- Carries a small bearing that steadies a long 10 mm drive shaft near its middle, inside a tubular shaft. The inner shaft runs at 5,250 rpm. Its end bearings are 771 mm apart.
- Bearing: 10 × 15 × 4 mm. Its outer ring must be held both ways.
- The tube's bore is 17 mm, left as drawn. The bush is pushed in from one end, over the shaft.
- Three M4 set screws come through the tube's wall, 120° apart in one plane. The bearing's middle lies 10 mm from that plane.
- The screws must be able to centre the bush and keep it from wandering.
- Only unbalance loads it.
- 1,500 a year.

Without a support, a 10 mm shaft over 771 mm whirls at 2,050 rpm. A bearing near the middle lifts that above 7,500, clear of 5,250.

The room is a ring between 15 and 17 mm, too thin for a circlip groove. The bearing therefore sits against a shoulder of 13.6 mm, and a lip 0.5 mm thick is rolled over its outer ring, down to 13.8 mm. C10C is soft enough to roll without cracking.

The outside is 16.8 mm, so the bush slides through the drawn bore and has 0.1 mm all round for the screws to centre it. They stand in a groove 4.2 mm wide and 14.4 mm across, which also locks the bush lengthwise. The groove is in the middle of the 24 mm body. The bore of 11 mm clears the shaft by 0.5. All is turned in one chucking, so seat and outside run true.

CAD program (build123d, mm):

```python
"""Steady bush, drawn with its lip rolled. The bearing's outer face is at z = 0, under the lip; the plane of the set screws is at z = -12."""

from typing import NamedTuple
from build123d import *

class Keyed(NamedTuple):
    """A shaft end and the width of its key."""
    shaft: float
    key: float


KEY_W = 3
PRESS = 0.01
END6 = Keyed(10, KEY_W)
STEADY6 = (END6.shaft, 15, 4)
BUSH_D = 16.8
BUSH_L = 24
BUSH_GROOVE = (14.4, 4.2)
BUSH_LIP = (16, 13.8, 0.5)
BUSH_STEPS = [(STEADY6[1] - PRESS, STEADY6[2]), (13.6, STEADY6[2] + 1), (11, BUSH_L)]
CUT = Mode.SUBTRACT


def outline(points, on=Plane.XY):
    """A closed sketch through corners (x, y) or (x, y, radius)."""
    with BuildSketch(on, mode=Mode.PRIVATE) as sketch:
        Polygon(*[p[:2] for p in points], align=None)
        for x, y, radius in (p for p in points if len(p) == 3):
            fillet(sketch.vertices().sort_by_distance((x, y, 0))[0], radius)
    return sketch.sketch


def turn(points, on=Plane.XY, mode=Mode.ADD):
    """Revolves the section (radius, height) about the plane's normal."""
    revolve(outline(points, Plane(on.origin, on.x_dir, -on.y_dir)), Axis(on.origin, on.z_dir), mode=mode)


def sleeve(d, bore, z0, z1, on=Plane.XY, mode=Mode.ADD):
    turn([(bore / 2, z0), (d / 2, z0), (d / 2, z1), (bore / 2, z1)], on, mode)


lip = BUSH_LIP

groove, width = BUSH_GROOVE
with BuildPart() as bush:
    turn([(0, -BUSH_L), (BUSH_D / 2, -BUSH_L), (BUSH_D / 2, -1), (lip[0] / 2, 0), (0, 0)])
    sleeve(BUSH_D, groove, -(BUSH_L + width) / 2, -(BUSH_L - width) / 2, mode=CUT)
    for d, depth in BUSH_STEPS:
        sleeve(d, 0, -depth, 0, mode=CUT)
    sleeve(*lip[:2], 0, lip[2])

result = bush.part
```
